This cover closes the wet side of a small coolant pump, guides the flow through it and joins two hoses of 6 mm bore, which leave on opposite sides. On the impeller's axis, from the floor of the O-ring's seat: a 40 mm impeller turns anticlockwise, seen from the cover, at 3,100 rpm with its vanes' tops at 7.0 mm; a 3 mm shaft ends at 7.7 mm and needs support there, with a 5.6 mm thrust washer to back at 4.7 mm. A can with a 44.8 mm spigot carries a 44 x 1.5 O-ring and meets the cover at −1.2 mm, where it is 49.5 mm square, held by four 2.9 mm tapping screws on a 43.6 mm square, and electrical parts behind it reach −13 mm. It sees 2.5 bar at proof and warm glycol for years, and 5,000 are needed annually.

Hot glycol, steady pressure and a shaft that must stay aligned point to PPS-GF40, injection moulded with two slides that core the ports.

The chamber widens round the impeller from a gap of just under 0.5 mm at its tongue to about 2.4 mm, and the outlet leaves on a line 11.5 mm to the side of the axis. The inlet runs in a raised duct above the chamber and drops into a 10.5 mm eye. A boss in the eye holds the shaft's end and backs the washer. Draft narrows the 5 mm ports to about 4.2 mm where the inlet meets the eye and 4.5 mm where the outlet meets the chamber.

The O-ring seals on a 47 mm bore, which leaves 1.1 mm for its 1.5 mm cord, about 27% squeeze. At 2.5 bar the can is pushed with 434 N, or 108 N a screw; sealing on a bore keeps the squeeze if it lifts a little. A lead-in of 47.9 mm lets the ring enter unpinched.

A skirt round the can covers the electrical parts.

CAD program (FreeCAD, mm):

```python
"""Pump cover."""

import FreeCAD as App
import Part
from FreeCAD import Vector
from math import asin, cos, degrees, radians, sin, sqrt, tan

DRAFT = 0.6
BARB_D, BARB_RIDGE_D, BARB_BORE, BARB_L, BARB_RIDGE_L, BARB_ROOT_D, BARB_ROOT_L = 6.8, 7.6, 5, 12, 4, 8, 2
PUMP, PUMP_CHAMFER, SKIRT_WALL, SKIRT_Z, LEDGE_Z, LEDGE_RISE = 53, 1.5, 1.4, -13, 3.4, 1
CROWN, CROWN_Z, PUMP_RIBS, PUMP_RIB_PITCH, PUMP_GROOVE_W, PUMP_GROOVE_H = 46, 10.8, 11, 3.9, 1.9, 1.1
PUMP_SCREWS, PUMP_BOSS_D, KEY_D, DUCT_W, KEY_Z = 43.6, 6.4, 14, 9.5, 15.6
INLET_Z, INLET_X, OUTLET_Y, OUTLET_Z, OUTLET_X, STUB_X, PORT_COLLAR_D = 10.8, 29, 11.5, 5, -32, -28, 9
CHAMBER_H = 7.6
EYE_D = 10.5
EYE_Z = 13.8
JOINT_Z = -1.2
GLAND_D = 47
GLAND_LEAD = 0.9
VOLUTE, TONGUE_Y = ((200, 20.6), (270, 20.9), (360, 21.25), (450, 21.6), (480, 22.1), (500, 22.5)), 9.2  # angle and radius
TONGUE_R = 20.5
CAN_TOP = 2.2
SHAFT_D = 3
SHAFT_Z1 = 7.7
SHAFT_BOSS_D = 5.6
THRUST_Z = 4.7
LEAD_IN = 30


def outline(points, z):
    """A closed polygon at height z."""
    return Part.makePolygon([Vector(x, y, z) for x, y in [*points, points[0]]])


def lathe(points):
    """A body of revolution about z from its (radius, z) corners."""
    profile = Part.makePolygon([Vector(r, 0, z) for r, z in [*points, points[0]]])
    return Part.Face(profile).revolve(Vector(0, 0, 0), Vector(0, 0, 1), 360)


def cone(d, z0, z1, draft=DRAFT):
    """A drafted round, d across at z0 and narrowing toward z1."""
    return lathe([(0, z0), (d / 2, z0), (d / 2 - abs(z1 - z0) * tan(radians(draft)), z1), (0, z1)])


def barb_profile(z):
    """The flank of a hose barb with two ridges, from its thickened root at z to its tip."""
    r, ridge = BARB_D / 2, BARB_RIDGE_D / 2
    points = [(BARB_ROOT_D / 2, z), (r, z + BARB_ROOT_L)]
    for start in (z + BARB_L - 2 * BARB_RIDGE_L, z + BARB_L - BARB_RIDGE_L):
        points += [(r, start), (ridge, start + 1)]
    return points + [(r, z + BARB_L)]


def arrow(length, width):
    """The corners of an arrow that points along x."""
    tip, neck = length / 2, length / 2 - width * 0.6
    return [(tip, 0), (neck, width / 2), (neck, width / 5), (-tip, width / 5), (-tip, -width / 5), (neck, -width / 5), (neck, -width / 2)]


def octagon(width, corner):
    """The corners of a square with its corners cut off."""
    a, b = width / 2, width / 2 - corner
    return [(a, -b), (a, b), (b, a), (-b, a), (-a, b), (-a, -b), (-b, -a), (b, -a)]


def octagon_loft(z0, plan0, z1, plan1):
    return Part.makeLoft([outline(octagon(*plan0), z0), outline(octagon(*plan1), z1)], True)


def drafted_octagon(width, corner, z0, z1, draft):
    """An octagon at z0 whose sides lean in by the draft toward z1."""
    inset = abs(z1 - z0) * tan(radians(draft))
    return octagon_loft(z0, (width, corner), z1, (width - 2 * inset, corner - inset * (2 - sqrt(2))))


def drafted_block(points, z0, z1, draft):
    """A block on a counterclockwise outline at z0 whose sides lean in by the draft toward z1.

    Its inner corners open into slender cones.
    """
    inset = (z1 - z0) * tan(radians(draft))
    lift = Vector(0, 0, z1 - z0)
    base = [Vector(x, y, z0) for x, y in points]
    count = len(base)
    inward = [Vector(0, 0, 1).cross(base[(i + 1) % count] - base[i]).normalize() for i in range(count)]

    faces = [Part.Face(outline(points, z0))]
    corners, arcs = [], {}  # each top corner as the end of one side and the start of the next
    for i, foot in enumerate(base):
        before, after = inward[i - 1], inward[i]
        top = foot + lift
        if before.cross(after).z > 0:
            corner = top + (before + after) * (inset / (1 + before.dot(after)))
            corners.append((corner, corner))
        else:
            end, start = top + before * inset, top + after * inset
            middle = top + (before + after).normalize() * inset
            corners.append((end, start))
            arcs[i] = Part.Arc(end, middle, start).toShape()
            flank = Part.LineSegment(foot, end).toShape()
            faces.append(flank.revolve(foot, Vector(0, 0, -1), degrees(before.getAngle(after))))

    rim = []
    for i in range(count):
        following = (i + 1) % count
        start, end = corners[i][1], corners[following][0]
        if i in arcs:
            rim.append(arcs[i])
        rim.append(Part.LineSegment(start, end).toShape())
        faces.append(Part.Face(Part.makePolygon([base[i], base[following], end, start, base[i]])))
    faces.append(Part.Face(Part.Wire(rim)))
    return Part.makeSolid(Part.makeShell(faces))


INLET = App.Placement(Vector(INLET_X, 0, INLET_Z), App.Rotation(Vector(0, 1, 0), 90))
OUTLET = App.Placement(Vector(OUTLET_X, OUTLET_Y, OUTLET_Z), App.Rotation(Vector(0, 1, 0), -90))
INLET_REACH, OUTLET_REACH = INLET_X - SHAFT_BOSS_D / 2 - 0.5, -OUTLET_X - 10


def at_screws(body):
    first = body.translated(Vector(-PUMP_SCREWS / 2, PUMP_SCREWS / 2, 0))
    return [first.rotated(Vector(0, 0, 0), Vector(0, 0, 1), angle) for angle in (0, 90, 180, 270)]


def volute():
    """The impeller's chamber, which widens from the tongue round to the outlet.."""
    last_angle, last_r = VOLUTE[-1]
    end_angle = 540 - degrees(asin(TONGUE_Y / last_r))
    polar = [*VOLUTE, ((last_angle + end_angle) / 2, last_r), (end_angle, last_r)]
    wall = [(r * cos(radians(angle)), r * sin(radians(angle))) for angle, r in polar]
    tongue = (-sqrt(TONGUE_R ** 2 - TONGUE_Y ** 2), TONGUE_Y)
    sections = []
    for z, size in ((0, 1), (CHAMBER_H, 1 - CHAMBER_H * tan(radians(DRAFT)) / TONGUE_R)):
        path = [Vector(size * x, size * y, z) for x, y in [tongue, *wall]]
        edges = [Part.Arc(path[i], path[i + 1], path[i + 2]).toShape() for i in (0, 2, 4, 6)]
        edges.append(Part.LineSegment(path[8], path[0]).toShape())
        sections.append(Part.Wire(edges))
    return Part.makeLoft(sections, True)


cover = drafted_octagon(PUMP, PUMP_CHAMFER, LEDGE_Z, SKIRT_Z, DRAFT)
cover = cover.fuse(octagon_loft(LEDGE_Z, (PUMP - 1.5, PUMP_CHAMFER), LEDGE_Z + LEDGE_RISE, (CROWN, 0.5)))

half, duct_y0, duct_y1 = CROWN / 2, OUTLET_Y - DUCT_W / 2, OUTLET_Y + DUCT_W / 2
crown = drafted_block(
    [
        (-half, -half), (half, -half), (half, half), (-half, half),
        (-half, duct_y1), (STUB_X, duct_y1), (STUB_X, duct_y0), (-half, duct_y0),
    ],
    LEDGE_Z, CROWN_Z, 1,
)
crown = crown.fuse(at_screws(cone(PUMP_BOSS_D, LEDGE_Z, CROWN_Z, 1)))
grooves = [
    Part.makeBox(
        2 * PUMP, PUMP_GROOVE_W, PUMP_GROOVE_H,
        Vector(-PUMP, (i - (PUMP_RIBS - 1) / 2) * PUMP_RIB_PITCH - PUMP_GROOVE_W / 2, CROWN_Z - PUMP_GROOVE_H),
    )
    for i in range(PUMP_RIBS)
]
cover = cover.fuse(crown.cut(grooves))

# inlet duct and eye
duct_half = (DUCT_W + 0.3) / 2
duct = drafted_block(
    [(0, -duct_half), (PUMP / 2, -duct_half), (PUMP / 2, duct_half), (0, duct_half)],
    LEDGE_Z, KEY_Z, DRAFT,
)
cover = cover.fuse(duct).fuse(cone(KEY_D, LEDGE_Z, KEY_Z))
mark = Part.Face(outline(arrow(6.5, 4.5), 0)).extrude(Vector(0, 0, -0.5))
mark = mark.rotated(Vector(0, 0, 0), Vector(0, 0, 1), 180).translated(Vector(21, 0, KEY_Z))
cover = cover.cut(mark)

for port, back in ((INLET, INLET_X - CROWN / 2), (OUTLET, -OUTLET_X - CROWN / 2)):
    stub = lathe([(0, -back), (PORT_COLLAR_D / 2, -back), (PORT_COLLAR_D / 2, 0), *barb_profile(0), (0, BARB_L)])
    stub.Placement = port
    cover = cover.fuse(stub)
cover = cover.removeSplitter()

# the inside
cover = cover.cut(drafted_octagon(PUMP - 2 * SKIRT_WALL - 0.4, 1, JOINT_Z, SKIRT_Z, -DRAFT))
gland = Part.makeCylinder(GLAND_D / 2, CAN_TOP + 0.1 - JOINT_Z, Vector(0, 0, JOINT_Z))
cover = cover.cut(gland)  # the O-ring seals on this bore, so a lifting can leaves it squeezed
cover = cover.cut(cone(GLAND_D + GLAND_LEAD, JOINT_Z, JOINT_Z + 1, LEAD_IN))
cover = cover.cut(volute())
cover = cover.cut(cone(EYE_D, CHAMBER_H, EYE_Z))
cover = cover.fuse(cone(SHAFT_BOSS_D, EYE_Z, THRUST_Z))
cover = cover.cut(cone(SHAFT_D + 0.7, THRUST_Z, THRUST_Z + 0.6, LEAD_IN))
cover = cover.cut(Part.makeCylinder(SHAFT_D / 2 + 0.08, SHAFT_Z1 + 0.3))
for port, reach in ((INLET, INLET_REACH), (OUTLET, OUTLET_REACH)):
    bore = cone(BARB_BORE, BARB_L, -reach)
    bore.Placement = port
    cover = cover.cut(bore)
cover = cover.cut(at_screws(cone(2.55, JOINT_Z, 8.9)))
cover = cover.cut(cone(SHAFT_D - 0.6, SHAFT_Z1, EYE_Z - 0.5, 1))

# cored corners, clear of the outlet
clear = OUTLET_Y + (BARB_BORE + 2.4) / 2
for angle, side in ((0, 14.7), (90, clear), (180, 14.7), (270, 14.7)):
    core = drafted_block(
        [(20.7, 14.7), (21.5, 14.7), (21.5, 17.3), (17.3, 21.5), (side, 21.5), (side, 20.7 + 14.7 - side)],
        JOINT_Z, CHAMBER_H - 0.5, 1,
    )
    cover = cover.cut(core.rotated(Vector(0, 0, 0), Vector(0, 0, 1), angle))

result = cover.removeSplitter()
Part.show(result)
```
